- Carries a small motor over a gear drive and lets the assembler set the gear mesh: at least 0.1 mm either way along y.
- Datum: the driven gear's axis; x across, y towards the motor.
- Motor: axis at y 9.6, 17 g, 8 mNm at stall. Centring boss 5 diameter, 1 high; M1.6 holes 5 mm either side of its axis.
- Support: two posts at x ±8.5, y 6.2, for 1.7 mm screws. Two pins, 1.5 diameter and 1.2 high, at x ±9.3, y 2.9, fix the position.
- The gear's 3 mm shaft rises through the plate's level; a 6 mm clip on it lies 0.1 mm below.
- The housing leaves 25 mm across x and reaches y 16, with rounded corners.
- Yearly need: 10,000.

Position and adjustment are kept apart. The pins fix the plate, and only the motor slides on it.

One pin enters a round 1.53 mm hole. The other enters a slot of the same width, 0.3 mm longer along x, so a small error in pin spacing does not jam the plate. The post screws have 1.9 mm holes and only clamp.

The motor's boss runs in a slot 5.05 mm wide, and its screws in slots 1.8 mm wide. All three allow 0.15 mm either way along y, so the motor moves straight towards the gear or away from it.

The plate is stamped from 1 mm stainless sheet, as thick as the boss is high. The webs between holes are at least 1.5 mm, more than the thickness, as punching asks. The front edge steps back to y 3.8 in the middle and clears the clip and shaft. Corners are rounded to 1.5 mm.

CAD program (build123d, mm):

```python
"""Motor plate."""

from math import radians, tan
from build123d import *

SIDES = (-1, 1)
MODULE = 0.3
PINION_TEETH = 11
GEAR_TEETH = 53
MOTOR_BOSS = 5
MOTOR_HOLES = 5
MOTOR_Y = MODULE * (PINION_TEETH + GEAR_TEETH) / 2
POST_X = 8.5
POST_Y = 6.2
PLATE_T = 1
DOWEL_X, DOWEL_Y, DOWEL_D = 9.3, 2.9, 1.5  # two moulded pins place the motor plate, one in a hole and one in a slot
DOWEL_HOLE, SLOT_TRAVEL = DOWEL_D + 0.03, 0.3  # the motor slides so far in its slots: the mesh is set at assembly
PLATE_OUTLINE = [(4, 3.8), (6.5, 0.6), (11.7, 0.6), (11.1, 7.8), (4.5, 14.2)]  # half
CLEAR = 1.9


def mirrored(half):
    return half + [(-x, y) for x, y in half[::-1]]


def stand(solid, plane, places, length, mode):
    add([plane.location * Pos(*place) * Rot(180 * (length < 0), 0, 0) * solid for place in places], mode=mode)


def pin(plane, places, d, length, taper=0, mode=Mode.ADD):
    """Round bosses or holes that stand on the plane and narrow by taper."""
    less = abs(length) * tan(radians(taper))
    stand(Solid.make_cone(d / 2, d / 2 - less, abs(length)) if taper else Solid.make_cylinder(d / 2, abs(length)), plane, places, length, mode)


DOWELS = [(s * DOWEL_X, DOWEL_Y) for s in SIDES]
PLATE_HOLES = [*[(s * POST_X, POST_Y, CLEAR) for s in SIDES], (*DOWELS[0], DOWEL_HOLE)]
PLATE_SLOTS = [(0, MOTOR_Y, MOTOR_BOSS + 0.05, 90), *[(s * MOTOR_HOLES, MOTOR_Y, 1.8, 90) for s in SIDES],
               (*DOWELS[1], DOWEL_HOLE, 0)]  # x, y, width, direction

with BuildPart() as plate:
    with BuildSketch() as outline:
        Polygon(*mirrored(PLATE_OUTLINE), align=None)
        fillet(outline.vertices(), 1.5)
        for x, y, width, angle in PLATE_SLOTS:
            with Locations((x, y)):
                SlotCenterToCenter(SLOT_TRAVEL, width, rotation=angle, mode=Mode.SUBTRACT)
    extrude(amount=PLATE_T)
    for x, y, d in PLATE_HOLES:
        pin(Plane.XY, [(x, y)], d, PLATE_T, mode=Mode.SUBTRACT)

result = plate.part
```
